- Passes 0.42 N m at stall to a pinion on its own axis, at up to about 1,100 rpm.
- A fixed Ø7 mm tower fills the middle of that axis. Datum: the thrust face on top of the tower, where the pinion's lower end runs. It is a Ø4.2 mm bush flange, 0.2 mm proud of the tower.
- Driver: 13 teeth, module 0.3, 20°, shift +0.5, 9 mm away, from −5.05 to −3.15 mm. Reduction 3.62:1. Other parts on that axis close the space above and below these heights.
- Driven pinion: 9 teeth, module 0.4, shift +0.4, solid. Its lowest 2 mm is turned to Ø3.92 mm for this wheel.
- A Ø7 mm gear turns 9 mm away, above the driver. A wide wheel passes overhead at +2.3 mm.
- This wheel with its pinion, and the gears 9 mm away, can float 0.15 mm upward.
- Greased, reversing, shock loads; 3,000 a year.

The teeth must lie about 4 mm below the pinion that they drive, with a tower in between. So the wheel is a hat: a toothed brim low down, a sleeve round the tower and a crown on top.

The brim has 47 teeth, shifted −0.5 to keep the 9 mm centres. It is 1.4 mm wide, which leaves clearance above and below as the gear floats.

The sleeve is 9 mm outside and 7.6 mm inside: 0.3 mm clear of the tower, a 0.7 mm wall, and 1 mm clear of the neighbouring gear.

The 2 mm crown matches the pinion's turned end. Its star-shaped hole fits the pinion's teeth, so their form carries the torque, with 0.012 mm of interference over the tips. A countersink leads the pinion in.

It is 16MnCr5, turned from both ends, broached and hobbed. Only the brim is case hardened, so the crown stays tough for pressing.

CAD program (CadQuery, mm):

```python
"""Second wheel. A hat: the toothed brim lies low, the crown clears the tower.
z = 0 is the brim's underside, 4.8 mm below the brief's datum."""

import math
import cadquery as cq


class Stage:
    def __init__(self, module, pinion, wheel, width, shift, thinning):
        self.module = module
        self.pinion = pinion
        self.wheel = wheel
        self.width = width
        self.shift = shift
        self.thinning = thinning


LEAD_IN = 0.3
STAGE_2 = Stage(0.3, 13, 47, 1.4, 0.5, 0.02)
STAGE_3 = Stage(0.4, 9, 36, 2.6, 0.4, 0.01)
PRESSURE_ANGLE = 20
STAR_PRESS, STAR_FLANK, STAR_CONE = 0.012, 0.004, 118  # a pinion in its wheel: interference over the tips and across a tooth; angle of the lead-in
HAT_D, HAT_BORE, HAT_H, HAT_CROWN = 9, 7.6, 6.8, 2  # the brim clears the parts below and above the driver at both ends of their play
EDGE = 0.15


def polar(radius, degrees):
    return radius * math.cos(math.radians(degrees)), radius * math.sin(math.radians(degrees))


def pinion_tip(stage):
    return stage.module * (stage.pinion / 2 + 1 + stage.shift)


def wheel_tip(stage):
    return stage.module * (stage.wheel / 2 + 1 - stage.shift)


def stub_radius(stage):
    """A pinion's end is turned down to this radius and pressed into the star hole of its wheel."""
    return pinion_tip(stage) - stage.module


def star_bore(stage):
    """The drilled size of a star hole: it clears the roots of the pinion."""
    return round(2 * (stub_radius(stage) - stage.module), 1)


def gear_outline(module, teeth, shift, tip, thinning):
    """Involute teeth, the first on +x."""
    alpha = math.radians(PRESSURE_ANGLE)
    pitch = module * teeth / 2
    base, root = pitch * math.cos(alpha), pitch - module * (1.25 - shift)
    thickness = module * (math.pi / 2 + 2 * shift * math.tan(alpha)) - thinning

    def half_angle(radius):
        at = math.acos(min(base / radius, 1))
        return math.degrees(thickness / (2 * pitch) + math.tan(alpha) - alpha - math.tan(at) + at)

    radii = [base + (tip - base) * (k / 4) ** 1.5 for k in range(5)]
    step = 360 / teeth
    foot = half_angle(base)
    outline = cq.Workplane("XY").moveTo(*polar(root, -foot))
    for k in range(teeth):
        middle = k * step
        rising = [polar(r, middle - half_angle(r)) for r in radii]
        falling = [polar(r, middle + half_angle(r)) for r in reversed(radii)]
        outline = (
            outline.lineTo(*rising[0])
            .spline(rising[1:], includeCurrent=True)
            .threePointArc(polar(tip, middle), falling[0])
            .spline(falling[1:], includeCurrent=True)
            .lineTo(*polar(root, middle + foot))
            .threePointArc(polar(root, middle + step / 2), polar(root, middle + step - foot))
        )
    return outline.close()


def wheel_outline(stage):
    return gear_outline(stage.module, stage.wheel, -stage.shift, wheel_tip(stage), stage.thinning)


def star_hole(stage):
    return gear_outline(stage.module, stage.pinion, stage.shift, stub_radius(stage) - STAR_PRESS / 2, stage.thinning + STAR_FLANK)


def with_star_hole(blank, stage, top):
    """The pinion enters through the countersink in the top face."""
    return (
        blank.faces(">Z")
        .workplane()
        .cskHole(star_bore(stage), 2 * (stub_radius(stage) + EDGE), STAR_CONE)
        .cut(star_hole(stage).extrude(top))
    )


crown = cq.Workplane("XY").circle(HAT_D / 2).extrude(HAT_H).faces(">Z").edges().chamfer(LEAD_IN)
bore = cq.Workplane("XY").circle(HAT_BORE / 2).extrude(HAT_H - HAT_CROWN)
hat = wheel_outline(STAGE_2).extrude(STAGE_2.width).union(crown).cut(bore)

result = with_star_hole(hat, STAGE_3, HAT_H)
```
